One port in the wall of a boat's sensor box holds a waterproof hailing speaker, which needs a cover that lets sound out and keeps fingers and debris off. The speaker's mouth is 20 mm across; round it lies a 35 mm gasket inside a hard frame 1.6 mm thick, and the wall has M3 threads, 8 mm deep, at 40 × 38 mm. Neighbouring ports are 62 mm away and the wall is 68 mm high. The other ports carry windows or blank plates 4 mm thick in all, held by M3 × 12 screws that should serve here too; spray and sun are constant, and 20 covers are needed a year.

Sound needs open area, but the gasket needs an unbroken ring of pressure. All openings therefore stay inside the 20 mm mouth: one 4.5 mm hole in the middle and six on a 15 mm circle, which reach a radius of 9.75 mm. They open 111 mm², about a third of the mouth, and leave 3 mm of metal between holes.

The plate is laser-cut from 5052 aluminium and powder-coated against salt. It is 4 mm thick, like the windows, so the same screws fit. An M3 × 12 passes 4 mm of plate and 1.6 mm of frame and enters the wall by 6.4 mm, short of the thread's end.

At 60 × 56 mm with 6 mm corners, it clears the next port's plate by 2 mm and covers the gasket well. Four 3.4 mm holes match the threads.

CAD program (FreeCAD, mm):

```python
"""Grille."""

import math
import FreeCAD as App
import Part
from FreeCAD import Vector

CLEAR = {3: 3.4, 4: 4.5, 5: 5.5, 6: 6.6, 8: 9, 12: 12.5, 16: 16.5, 24: 24.5, 40: 40.5, 50: 50.5, 63: 63.5}
PORT_PLATE = (60, 56)
PORT_SCREWS = (40, 38)
PANE_T = 2


def sin(degrees):
    return math.sin(math.radians(degrees))


def cos(degrees):
    return math.cos(math.radians(degrees))


def corners(length, width):
    return [(x * length / 2, y * width / 2) for x in (-1, 1) for y in (-1, 1)]


def circle(d, count):
    return [(d / 2 * cos(360 * (k + 0.5) / count), d / 2 * sin(360 * (k + 0.5) / count)) for k in range(count)]


def plate(length, width, t, corner, *holes):
    """A flat plate with round corners."""
    flat = Part.makeBox(length, width, t, Vector(-length / 2, -width / 2, 0))
    flat = flat.makeFillet(corner, [e for e in flat.Edges if e.BoundBox.ZLength > t / 2])
    return flat.cut([hole for group in holes for hole in group])


def pierced(points, d, t):
    return [Part.makeCylinder(d / 2, t, Vector(x, y, 0)) for x, y in points]


CENTRE = [(0, 0)]


def port_plate(t, *openings):
    return plate(*PORT_PLATE, t, 6, pierced(corners(*PORT_SCREWS), CLEAR[3], t), *openings)


result = port_plate(2 * PANE_T, pierced(CENTRE + circle(15, 6), 4.5, 2 * PANE_T))
Part.show(result)
```
